Design the piece that ties the rotor of a tiny outrunner motor to its shaft, spaces its magnets and lets cooling air down to the coils. The datum is the top of a 2.2 mm shoulder on the shaft. Above it the shaft has a knurl, 1.58 mm over its teeth and 0.9 mm long, and then a ground 1.5 mm end; the propeller's 4.8 mm hub seats at +1.5 mm. A steel ring, 12.8 mm inside (±0.009 mm) and 14 mm outside, ends at +0.6 mm. Twelve magnets, 2.6 mm wide, stand inside it with their upper ends at -0.3 mm. The fixed coils reach -0.1 mm between radii of 3.25 and 4.75 mm. Torque is 2.6 mN m at most and speed up to 83,600 rpm; 200,000 are needed yearly.

Spinning mass and open area matter most here, so I use 6061-T6 aluminium. The hollow, notches and windows are milled into a slug; spigot, bore and upper face are then turned in one chucking, so that ring and shaft share an axis.

Six spokes, 0.7 mm wide and 0.6 mm thick, pass 0.4 mm above the coils. The windows between them have 0.8 mm corners, for the smallest cutter. The 1.5 mm bore is as long as its 4 mm boss: the knurl bites into the lower part and carries the torque, while the ground end centres the bell above it.

The rim's spigot is 12.83 mm, a 0.03 mm press in the ring, and a 0.3 mm flange stops on the ring's end. Twelve notches, 2.65 mm wide and 0.4 mm deep, leave teeth that space the magnets, so gluing needs no separate comb.

CAD program (FreeCAD, mm):

```python
"""Bell top. The top of the shaft's shoulder, the brief's datum, lies at z = 6.3 (HUB_UNDER)."""

import FreeCAD as App
import Part
from FreeCAD import Vector
from math import cos, radians, sin

SIDES = (1, -1)
PROP_SEAT = 7.8
BELL_BORE = 12.8
RING_TO = 6.9
RING_BREAK = 0.1
EDGE_BREAK = 0.15
TOP_D, TOP_Z, SPOKE_Z, RIM_Z, RIM_BORE, TOP_TIGHT = 13.5, 7.2, 6.6, 6, 11.6, 0.03
BOSS_D, HUB_UNDER, TOP_BORE = 4, 6.3, 1.5
COMB_Z, COMB_PLAY = 5.6, 0.05
SPOKE_W, SPOKE_ROOT, SPOKE_END, WINDOW_R, WINDOW_CORNER = 0.7, (2.8, 44), (5.7, 15), (2.6, 5.7), 0.8  # corners for the smallest cutter
POLES = 12
MAGNET_W = 2.6
ORIGIN, Z_AXIS = Vector(0, 0, 0), Vector(0, 0, 1)


def polar(r, angle):
    return Vector(r * cos(radians(angle)), r * sin(radians(angle)), 0)


def bell_windows():
    """Three narrow and three wide windows between three pairs of spokes."""
    # the seams of both cylinders lie within a spoke
    outer = Part.makeCylinder(WINDOW_R[1], PROP_SEAT).rotated(ORIGIN, Z_AXIS, SPOKE_END[1])
    inner = Part.makeCylinder(WINDOW_R[0], PROP_SEAT).rotated(ORIGIN, Z_AXIS, SPOKE_ROOT[1])
    spokes = []
    for side in SIDES:
        a, b = (polar(r, side * angle) for r, angle in (SPOKE_ROOT, SPOKE_END))
        way = (b - a).normalize()
        across = Vector(-way.y, way.x, 0) * (SPOKE_W / 2)
        a, b = a - way * 0.9, b + way
        outline = Part.makePolygon([a - across, b - across, b + across, a + across, a - across])
        spoke = Part.Face(outline).extrude(Vector(0, 0, PROP_SEAT))
        spokes += [spoke.rotated(ORIGIN, Z_AXIS, i * 120) for i in range(3)]
    windows = []
    for window in outer.cut([inner] + spokes).Solids:
        corners = [e for e in window.Edges if e.BoundBox.ZLength > PROP_SEAT / 2]
        windows.append(window.makeFillet(WINDOW_CORNER, corners))
    return windows


def make_bell_top():
    spigot = (BELL_BORE + TOP_TIGHT) / 2
    profile = [
        (TOP_BORE / 2 + EDGE_BREAK, HUB_UNDER), (BOSS_D / 2, HUB_UNDER), (BOSS_D / 2, SPOKE_Z),
        (RIM_BORE / 2, SPOKE_Z), (RIM_BORE / 2, COMB_Z), (spigot - EDGE_BREAK, COMB_Z), (spigot, COMB_Z + EDGE_BREAK), (spigot, RING_TO),
        (TOP_D / 2, RING_TO), (TOP_D / 2, TOP_Z - RING_BREAK), (TOP_D / 2 - RING_BREAK, TOP_Z), (BOSS_D / 2, TOP_Z),
        (BOSS_D / 2, PROP_SEAT), (TOP_BORE / 2, PROP_SEAT), (TOP_BORE / 2, HUB_UNDER + EDGE_BREAK),
    ]
    points = [Vector(x, 0, z) for x, z in profile]
    top = Part.Face(Part.makePolygon(points + points[:1])).revolve(ORIGIN, Z_AXIS, 360)
    top = top.cut(bell_windows())
    width = MAGNET_W + COMB_PLAY
    slot = Part.makeBox(2, width, 1, Vector(RIM_BORE / 2 - 1, -width / 2, RIM_Z - 1))
    top = top.cut([slot.rotated(ORIGIN, Z_AXIS, i * 360 / POLES) for i in range(POLES)])
    return top.removeSplitter()


result = make_bell_top()
Part.show(result)
```
